- The fixed pivot of a small interlock lever in a switch unit. The lever rocks 8° each way at every switching, and must neither bind nor come off in the unit's life.
- Datum: the face of the sheet-metal tab that carries the pivot. The tab is 1.5 mm thick, with a 4.1 mm hole.
- On that face lies an M6 washer, 1.6 mm thick with a 6.4 mm bore, which spaces the lever off the tab.
- Next comes the lever: 3 mm thick, 18 mm wide, with a 6.2 mm bore.
- The lever is put on first, and the pivot is then fixed for good from the lever's side.
- Load: light side forces from a sliding interlock. Greased, indoor.
- Needed: 2,000 a year.

Clamping the lever would stop it turning, so the pivot is a shoulder rivet: the shoulder seats on the tab, and the lever runs on it untouched by the riveting.

- Shoulder: 6 mm across, 0.2 under the lever's bore, and 5 mm long. Washer and lever take 1.6 + 3 = 4.6 mm, which leaves 0.4 mm of end play.
- Head: 11 mm across, so it overlaps the bore by 2.4 mm all round and the lever can't slip off.
- Tail: 4 mm across. It passes through the tab and is upset to 6 mm behind it. The step from 6 to 4 mm takes the riveting force.

C10C is soft enough for the tail to spread without cracking. One rivet a unit is too few to pay for heading tools, so it is turned from bar. It is zinc plated before it is riveted in place.

The model, in CadQuery:

```python
"""Pivot rivet."""

import cadquery as cq

SHEET = 1.5
# shoulder diameter and length, tail diameter, grip, head diameter
d, length, tail, grip, head = 6, 5, 4, SHEET, 11

# A shoulder rivet, its shoulder on z = 0; the tail is upset to 1.5 diameters.
pivot_rivet = (
    cq.Workplane("XY")
    .circle(d / 2)
    .extrude(length)
    .faces(">Z").workplane()
    .circle(head / 2)
    .extrude(0.3 * d)
    .faces("<Z").workplane()
    .circle(tail / 2)
    .extrude(grip)
    .faces("<Z").workplane()
    .circle(1.5 * tail / 2)
    .extrude(1.2)
)

result = pivot_rivet
```
